Inside a drone's 240 mm wide body, this level plate carries two batteries (244 x 170 mm, 7.8 kg together, centred at x = 8) and ties legs and arms together. From the body's centre, x aft, four leg sockets lie below at (±107, ±77), each with M4 screws 14.5 mm either way and an M4 leg screw rising through its middle; a landing loads each left-right pair with 8.2 kN. Six arm roots stand on top every 60 degrees from 30, centred at radius 106 on the two cross arms and 172 on the others. Each has M4 screws at ±18 and 3 mm dowels at ±12 across the arm, and 1.3 kN of push or pull. A 15.5 x 8.4 mm plug must pass 13.5 mm inside each root. Two 20 mm straps cross at x = -52 and 60, an electronics sled takes M3 screws at (-110, ±51), and a power board below needs access. Build 80 a year.

The loads lie mostly in the plate's own plane, so a flat 3 mm sheet of 6061-T6 does the work. It is laser-cut to 364 x 228 mm and anodised.

Five windows save weight and give access to the board and its plugs. They leave 34 mm of width between the front leg sockets: 8,200 / (34 x 3) = 80 MPa. The rear pair has 36 mm.

The dowels aim the arms, so their holes are finished in one set-up on the mill. One of each pair sits in a 3.02 mm hole. The other sits in a 4 x 3.05 mm slot that points at the first, so the dowels' spacing may scatter without turning the arm.

Slots of 24 x 9.6 mm pass the lead plugs, and slots of 25 x 3 mm the straps. Holes of 5.4 mm take clinch nuts for the leg screws, because the sheet is too thin for a good M4 thread.

The model, in CadQuery:

```python
"""Battery tray."""

import math
import cadquery as cq

ARM_ANGLES = [150, 90, 30, 330, 270, 210]  # rotors 1 to 6, clockwise from the front right
CLEAR_M4 = 4.5
PLATE_T = 3
LEG_X, LEG_SOCKET_Y, LEG_BOLT = 107, 77, 14.5
ROOT_R = {90: 98, 270: 98, 30: 164, 150: 164, 210: 164, 330: 164}  # to its inner face
ROOT_T = 16
ROOT_BOLT = 18
ROOT_DOWEL = 12
DOWEL_FREE = 3.02
DOWEL_SLOT = (4, 3.05)  # the second of each pair stands in a slot that points at the first, so that their distance may scatter
LEAD_IN = 5.5
LEAD_SLOT = (24, 9.6)
TRAY_OUTLINE = [(-188, 0), (-188, 42), (-171, 68), (-144, 114), (144, 114), (171, 68), (176, 42), (176, 0)]
TRAY_WINDOWS = [(-176, -140, 23), (-126, -92, 44), (-72, 67, 66), (92, 124, 50), (135, 163, 46)]  # for lightness, front plugs, power board, rear plugs and battery leads
CLINCH_HOLE = 5.4
PACK_W = 85
STRAP_XS, STRAP_W, STRAP_T = (-52, 60), 20, 1.2
SLED_BOLTS = [(-110, -51), (-110, 51)]


def both_sides(half):
    return half[1:-1] + [(x, -y) for x, y in half[-2:0:-1]]


def along_arm(angle, r, across=0):
    a = math.radians(angle)
    return r * math.cos(a) - across * math.sin(a), r * math.sin(a) + across * math.cos(a)


CORNERS = [(-1, -1), (-1, 1), (1, -1), (1, 1)]
LEG_BOLTS = [(sx * LEG_X + a * LEG_BOLT, sy * LEG_SOCKET_Y + b * LEG_BOLT) for sx, sy in CORNERS for a, b in CORNERS]
LEG_PINS = [(sx * LEG_X, sy * LEG_SOCKET_Y) for sx, sy in CORNERS]
ROOT_DOWELS = [along_arm(a, ROOT_R[a] + ROOT_T / 2, s * ROOT_DOWEL) for a in ARM_ANGLES for s in (-1, 1)]
DOWEL_HOLES, DOWEL_SLOTS = ROOT_DOWELS[::2], [(*spot, a + 90) for spot, a in zip(ROOT_DOWELS[1::2], ARM_ANGLES)]
ROOT_BOLTS = [along_arm(a, ROOT_R[a] + ROOT_T / 2, s * ROOT_BOLT) for a in ARM_ANGLES for s in (-1, 1)]
LEAD_WAYS = [(*along_arm(a, ROOT_R[a] - LEAD_IN), a + 90) for a in ARM_ANGLES]


def rounded_block(length, width, radius):
    return cq.Workplane("XY").rect(length, width).extrude(PLATE_T).edges("|Z").fillet(radius)


STRAP_Y = PACK_W + STRAP_T / 2

plate = cq.Workplane("XY").polyline(both_sides(TRAY_OUTLINE)).close().extrude(PLATE_T).edges("|Z").fillet(6)

for x0, x1, half in TRAY_WINDOWS:
    plate = plate.cut(rounded_block(x1 - x0, 2 * half, 6).translate(((x0 + x1) / 2, 0, 0)))

lead_slot = rounded_block(*LEAD_SLOT, 2)
for x, y, angle in LEAD_WAYS:
    plate = plate.cut(lead_slot.rotate((0, 0, 0), (0, 0, 1), angle).translate((x, y, 0)))

plate = (
    plate.faces(">Z")
    .workplane(origin=(0, 0, 0))
    .pushPoints([(x, s * (STRAP_Y + 0.9)) for x in STRAP_XS for s in (-1, 1)])
    .slot2D(STRAP_W + 5, 3)
    .cutThruAll()
    .pushPoints(LEG_BOLTS + ROOT_BOLTS)
    .hole(CLEAR_M4)
    .pushPoints(LEG_PINS)
    .hole(CLINCH_HOLE)
    .pushPoints(DOWEL_HOLES)
    .hole(DOWEL_FREE)
    .pushPoints(SLED_BOLTS)
    .hole(3)  # M3
)

for x, y, angle in DOWEL_SLOTS:
    plate = plate.pushPoints([(x, y)]).slot2D(*DOWEL_SLOT, angle).cutThruAll()

result = plate
```
